Four times a year we need the pin that links a push rod to the forked lever it drives, in the joints of a leg exoskeleton. From the fork's middle plane, each cheek runs from 7.5 to 17.5 mm; the cheeks are aluminium. The rod's eye between them holds a lined bush, 8 mm in the bore and 12 long. The pin must stay fixed in the fork while the bush turns on it by up to 28 degrees. The rod pushes and pulls with 2.1 kN. Nothing may stand out of the fork's sides, and no grease is added.

A lined bush wants a hard, smooth partner, so the pin is 42CrMo4, turned, hardened and ground. At 7.97 mm it runs in the 8 mm bush with 0.03 of play. A cheek hole reamed slightly smaller grips the same diameter, so it needs no head, step or clip.

It's 32 mm long: 8.5 mm sits in each cheek and both ends lie 1.5 mm below the fork's sides. The load bends it between bush and cheeks with about 9.3 N m, which is some 190 MPa, low for this steel. The bush sees 2,100 / (8 × 12) = 22 MPa. Both ends taper by 0.4 mm a side over 0.8 mm, so the pin starts straight and doesn't shave the aluminium or the lining on its way in.

The model, in FreeCAD:

```python
"""Eye pin. Z runs along it from one end, so the fork's middle plane lies at z = 16."""

import FreeCAD as App
import Part
from FreeCAD import Vector

PIN_D = 8
EYE_PIN_L = 32
RUNNING_PIN_D = PIN_D - 0.03


def turned(profile):
    """Revolves a closed row of (diameter, z) about Z."""
    points = [Vector(d / 2, 0, z) for d, z in profile]
    face = Part.Face(Part.makePolygon(points + points[:1]))
    return face.revolve(Vector(0, 0, 0), Vector(0, 0, 1), 360)


def running_pin_profile(length):
    return [(0, 0), (RUNNING_PIN_D - 0.8, 0), (RUNNING_PIN_D, 0.8), (RUNNING_PIN_D, length - 0.8), (RUNNING_PIN_D - 0.8, length), (0, length)]


profile = running_pin_profile(EYE_PIN_L)

result = turned(profile)
Part.show(result)
```
